- Holds two sheets of a delivery drone 50 mm apart. Four stand between the electronics deck and the canopy's top, under the parachute; four hang the cargo cage under the battery housing.
- All the sheets have 4.5 mm holes.
- On the deck it goes onto an M4 stud that stands 7.4 mm proud. At every other end an M4 screw enters, by up to 8.8 mm.
- It must be held from the side while a screw is tightened, with electronics close by.
- Worst pull: the parachute opens with 500 N, shared by four, so 125 N each.
- Worst bending: someone pulls sideways with 100 N at the cage's latched door. That puts 25 N across each of the cage's four posts, and some 43 N along it.
- Outdoor air, some damp.
- 800 a year, all alike.

One length and one thread at both ends let the same piece serve both places. It is hexagon bar in 6061, 7 mm across flats, sawn, then faced and tapped. The bar's own flats take a spanner, so no milling is needed to hold it.

Each end has M4 thread for 10 mm, more than the longest screw's 8.8 mm, and the drill runs 2.8 mm further for the tap. Some 24 mm of solid bar stay between the two holes.

Strength is not the issue. Beside the thread the hexagon keeps 42.4 - 12.6 = 30 mm² of metal, and 125 N gives about 4 MPa. The pull at the door counts for more: 25 N over the full 50 mm is 1250 N mm, and on a section modulus of about 33 mm³ that gives 38 MPa; the 43 N along the post adds 1.4 MPa. 6061-T6 yields at some 240 MPa. The width across flats follows from the thread: it leaves 1.5 mm of wall at the thinnest place. Black anodising protects it from damp.

CAD program (CadQuery, mm):

```python
"""Post."""

import math

import cadquery as cq

PITCH = {3: 0.5, 4: 0.7, 6: 1}
TAP_OVERRUN = 4  # pitches drilled past a blind thread
POST_FLATS = 7
POST_L = 50
POST_THREAD = 10


def tapped_hole(body, face, d, depth):
    return (
        body.faces(face)
        .workplane()
        .hole(d, depth)
        .faces(face)
        .workplane()
        .hole(d - PITCH[d], depth + TAP_OVERRUN * PITCH[d])
    )


long = POST_L

piece = cq.Workplane("XY").polygon(6, POST_FLATS / math.cos(math.pi / 6)).extrude(long)
for end in ("<Z", ">Z"):
    piece = tapped_hole(piece, end, 4, POST_THREAD)

result = piece
```
